Filler poured in at a machine's rear door slides down a chute into a tank, and this wall closes the chute's right side. Coordinates are sideways from the machine's middle, forward from the rear wall's outer face, and up from the floor. The door's opening ends at 306 sideways, with its sill at 1,317 high. A frame post stands at 268.5 to 308.5 sideways and 41.5 to 81.5 forward. The chute's floor falls forward at 32° from the sill. It enters the tank at 125 forward through a notch that ends at 248.5 sideways, under a lid at 1,260. This wall is welded to the edge of that floor, which is 1.5 mm sheet. Its rear end stands 0.5 mm behind the rear wall's 1.5 mm sheet, in a bead of sealant. The wall is washed down daily; 120 a year.

The wall has to start outside the opening and end inside the tank's notch, with a post in the way. One strip with two bends does it. It starts behind the jamb at 312, 6 mm outside the opening, slants inward between rear wall and post with about 3 mm to spare, and runs straight on at 246. Its outer face there clears the notch by 1 mm.

The daily wash calls for stainless steel. Sheet of 1.5 mm, laser-cut and bent, stays stiff through its own bends.

The top edge stands at 1,340, 23 mm above the sill, to hold back a careless pour. Near the tank it drops to 15 mm above the floor's underside, 13 mm above its upper face, so it slips under the lid. It ends 12 mm past the tank's rear face, so drips fall in. Along the slant the lower edge is cut level and passes below the chute's floor, then follows its slope.

The part in build123d (millimetres):

```python
"""Chute cheek. Leads from the right jamb past the tower's post."""

import math
from types import SimpleNamespace as Sizes
from build123d import *

WIDTH = 700
HALF = WIDTH / 2
SKIN = 1.5
SEAM = 0.5
BEARER_Y = (100, 454)
DISH = 10
DOORS = {
    "Control door": Sizes(wall="left", u=(-273, 273), z=(858, 1688), hinge=-1, rise=0, latch_z=1272),
    "Pump door": Sizes(wall="right", u=(11, 283), z=(376, 818), hinge=-1, rise=DISH, latch_z=585),
    "Filling door": Sizes(wall="rear", u=(-32, 318), z=(1305, 1690), hinge=1, rise=0, latch_z=1530),
    "Rear hatch": Sizes(wall="rear", u=(-318, 318), z=(376, 826), hinge=-1, rise=DISH, latch_z=595),
    "Box door": Sizes(wall="box", u=(-155, 153), z=(342, 535), hinge=1, rise=0, latch_z=438.5),
    "Battery door": Sizes(wall="base", u=(-158, 158), z=(64, 302), hinge=1, rise=0, latch_z=183, inset=48),
}
LAP = 12
HATCH_LAP = 16
HINGE_IN = 45
for door in DOORS.values():
    door.lap, door.inset = HATCH_LAP if door.rise else LAP, getattr(door, "inset", HINGE_IN)
HOPPER = Sizes(x=110, y=sum(BEARER_Y) / 2, z=520, w=330, l=304, h=740, t=2, slope=110, floor=4, hanger=80, hanger_t=3)  # 60 l, 84 below the lid
CHUTE = Sizes(w=272, slope=32, top=1340, lap=6, flare=(14, 48), spout=12, notch=22, foot=25, screws=80, screw_z=1215)  # from over the filling door's sill, across its whole width, into the hopper


def broken(points):
    """An outline in which a third number chamfers that corner."""
    out = []
    for before, p, after in zip(points[-1:] + points, points, points[1:] + points[:1]):
        here = Vector(*p[:2])
        out += [here + (Vector(*q[:2]) - here).normalized() * p[2] for q in (before, after)] if len(p) > 2 else [here]
    return [(v.X, v.Y) for k, v in enumerate(out) if (v - out[k - 1]).length > 1e-6]


def prism(points, z0, z1, plane=Plane.XY, mode=Mode.ADD, rounds=()):
    with BuildSketch() as outline:
        Polygon(*broken(list(points)), align=None)
        for x, y, size in rounds:
            fillet(outline.vertices().sort_by_distance((x, y, 0))[0], size)
    extrude(plane.offset(z0) * outline.sketch, amount=z1 - z0, dir=plane.z_dir, mode=mode)


def folded(points, t, r, span, plane=Plane.XZ):
    """Bent sheet. The points follow one face and the metal lies to their left; r is the inner radius, or one for each bend."""
    line = [Vector(*p) for p in points]
    ways = [(b - a).normalized() for a, b in zip(line, line[1:])]
    sides = [Vector(-w.Y, w.X) for w in ways]
    other = [p + (a + b) * (t / (1 + a.dot(b))) for p, a, b in zip(line, sides[:1] + sides, sides + sides[-1:])]
    rounds = []
    for k in range(1, len(line) - 1):
        inner, left = r[k - 1] if isinstance(r, tuple) else r, ways[k - 1].cross(ways[k]).Z > 0
        rounds += [(line[k].X, line[k].Y, inner + t * left), (other[k].X, other[k].Y, inner + t * (not left))]
    sense = sum(plane.z_dir)
    prism([(p.X, p.Y) for p in line + other[::-1]], *sorted(sense * s for s in span), plane, rounds=rounds)


def inset(span, by):
    return span[0] + by, span[1] - by


REAR_Y = HOPPER.y - HOPPER.l / 2
MOUTH_X, MOUTH_Z = (inset(span, LAP) for span in (DOORS["Filling door"].u, DOORS["Filling door"].z))
CHUTE_AT = Pos(0, SKIN, MOUTH_Z[0] + 0.2) * Rot(-CHUTE.slope, 0, 0)
CHEEK_LINE = [(HOPPER.x + CHUTE.w / 2, REAR_Y + CHUTE.spout), (HOPPER.x + CHUTE.w / 2, CHUTE.flare[1]), (MOUTH_X[1] + CHUTE.lap, CHUTE.flare[0]), (MOUTH_X[1] + CHUTE.lap, SKIN + SEAM)]


def under_chute(y, above=0):
    return y, CHUTE_AT.position.Z - (y - SKIN) * math.tan(math.radians(CHUTE.slope)) + above


def cheek_top():
    """As (y, z), from the spout, which passes under the lid, back to the rear wall."""
    return [under_chute(REAR_Y + CHUTE.spout, 15), under_chute(REAR_Y - 6, 15), (REAR_Y - 6, CHUTE.top, 20), (SKIN + SEAM, CHUTE.top)]


knee = under_chute(CHUTE.flare[1] + 7)
with BuildPart() as cheek:
    folded(CHEEK_LINE, SKIN, SKIN, (CHUTE.screw_z, CHUTE.top), Plane.XY)
    prism([(SKIN + SEAM, knee[1]), knee, under_chute(REAR_Y + CHUTE.spout), *cheek_top()], 0, HALF, Plane.YZ, Mode.INTERSECT)

result = cheek.part
```
